A robot's hose inlets plug into its main pipe, and this part, with two screws at the sides, keeps them in. It goes in radially from above, through an M16 × 1.5 hole in a socket whose outside is 62 mm from the pipe's axis and whose bore is 51.5 mm from it. It must enter a slot in the plug, 12.2 mm wide with its floor 44 mm from the axis, in which the plug swivels a few degrees. Water at 10 bar pushes the plug out with 7.9 kN over the three, and a snagged hose can pull with 2.4 kN more. A camera hangs 140 mm above the axis, and the part must come out beneath it. It is handled with wet gloves; 100 a year.

Water and hose together make 10.3 kN. One third of that is 3.4 kN, and a 12 mm tip carries it with 30 MPa of shear. Were it alone for a moment, it would see 91 MPa. The tip ends 46 mm from the axis, 2 mm off the slot's floor, so it never presses on the plug and the swivel stays free.

It is turned from bare 304. Above the tip come 7.5 mm of M16 × 1.5 thread, a relief, and a 22 mm collar that stops on the socket, so the depth is right every time. Two flats, 19 mm across, take a spanner if grit has jammed the thread.

A stem 10 mm thick and 50 mm long gives a gloved hand something to turn. It ends 118 mm from the axis. Lifting the tip clear of the socket takes 16 mm or more, and that still passes below the camera at 140 mm.

CAD program (CadQuery, mm):

```python
"""Lock pin."""

import cadquery as cq

EDGE = 0.5  # lead-in chamfer on turned ends, shoulders and bores
LOCK_FLOOR = 44
# diameter, length, chamfered ends
LOCK_PIN = [(12, 6, "<Z"), (16, 7.5, "<Z or >Z"), (13.6, 2.5, None), (22, 6, "<Z or >Z"), (10, 50, ">Z")]
LOCK_PIN_FLATS = (19, 62, 6)  # for a spanner: across, from, length


def spanner_flats(across, z, length):
    return (
        cq.Workplane("XY", origin=(0, 0, z))
        .pushPoints([(-across, 0), (across, 0)])
        .rect(across, 2 * across)
        .extrude(length)
    )


pin = cq.Workplane("XY")
z = LOCK_FLOOR + 2
for d, length, ends in LOCK_PIN:
    step = cq.Workplane("XY", origin=(0, 0, z)).circle(d / 2).extrude(length)
    if ends:
        step = step.faces(ends).edges().chamfer(EDGE)
    pin = pin.union(step)
    z += length

result = pin.cut(spanner_flats(*LOCK_PIN_FLATS))
```
